If control fails, a lug on a robot's elbow runs into a fixed steel block on the upper arm. This part softens the first contact and hides the block's screws.

- Block: 36 × 30 mm, standing 16 mm high on a flat seat of 46 × 40 mm. Its screw heads lie below its top.
- Lugs come from either side, along the 30 mm direction, at 160 mm from the elbow's axis. They are set to touch 19 mm from the block's middle.
- The lugs' ends pass 5 mm above the seat.
- A motor at full torque presses with 4000 N m / 0.16 m = 25 kN. The steel block may carry this.
- Grease and wood dust are present.
- Yearly need: 300.

A lug can press on about 36 × 11 mm of the block's side, so 25 kN means 63 MPa. No rubber bears that. The cap therefore only cushions the touch, is squeezed flat, and lets the steel take the force; after a hard crash it is replaced.

It is a box with one cavity of 36 × 30 × 16 mm that fits over the block. The contact line at 19 mm sets 4 mm of rubber on the struck sides. The other sides get the same, and the top, which nothing strikes, has 3 mm. Outside it measures 44 × 38 × 19 mm and stays on its seat. A cavity of the block's own size has no grip on a swinging arm, so the cap is glued to the block.

NBR withstands the grease. The open box is pressed in a two-part mould: the core forms the cavity, and 1° of taper with a 1.5 mm round at the top lets it out.

The part in FreeCAD (millimetres):

```python
"""Stop cap."""

import math
import FreeCAD as App
import Part
from FreeCAD import Vector

j3_buffer, j3_buffer_wall, j3_buffer_top = (44, 38, 19), 4, 3
j3_core = (j3_buffer[0] - 2 * j3_buffer_wall, j3_buffer[1] - 2 * j3_buffer_wall, j3_buffer[2] - j3_buffer_top)


def oblong(w, h, r, z):
    """A wire around a centred rectangle with rounded corners, at height z."""
    x, y = w / 2 - r, h / 2 - r
    up = Vector(0, 0, 1)
    return Part.Wire([
        Part.makeCircle(r, Vector(x, y, z), up, 0, 90),
        Part.makeLine(Vector(x, y + r, z), Vector(-x, y + r, z)),
        Part.makeCircle(r, Vector(-x, y, z), up, 90, 180),
        Part.makeLine(Vector(-x - r, y, z), Vector(-x - r, -y, z)),
        Part.makeCircle(r, Vector(-x, -y, z), up, 180, 270),
        Part.makeLine(Vector(-x, -y - r, z), Vector(x, -y - r, z)),
        Part.makeCircle(r, Vector(x, -y, z), up, 270, 360),
        Part.makeLine(Vector(x + r, -y, z), Vector(x + r, y, z)),
    ])


width, depth, height = j3_buffer
inset = height * math.tan(math.radians(1))
cap = Part.makeLoft([
    oblong(width, depth, 3, 0),
    oblong(width - 2 * inset, depth - 2 * inset, 3 - inset, height),
], True, True)

top_edges = [e for e in cap.Edges if e.BoundBox.ZMin > height - 0.1]
cap = cap.makeFillet(1.5, top_edges)

core = Part.makeBox(*j3_core, Vector(-j3_core[0] / 2, -j3_core[1] / 2, 0))
cap = cap.cut(core)

result = cap
Part.show(result)
```
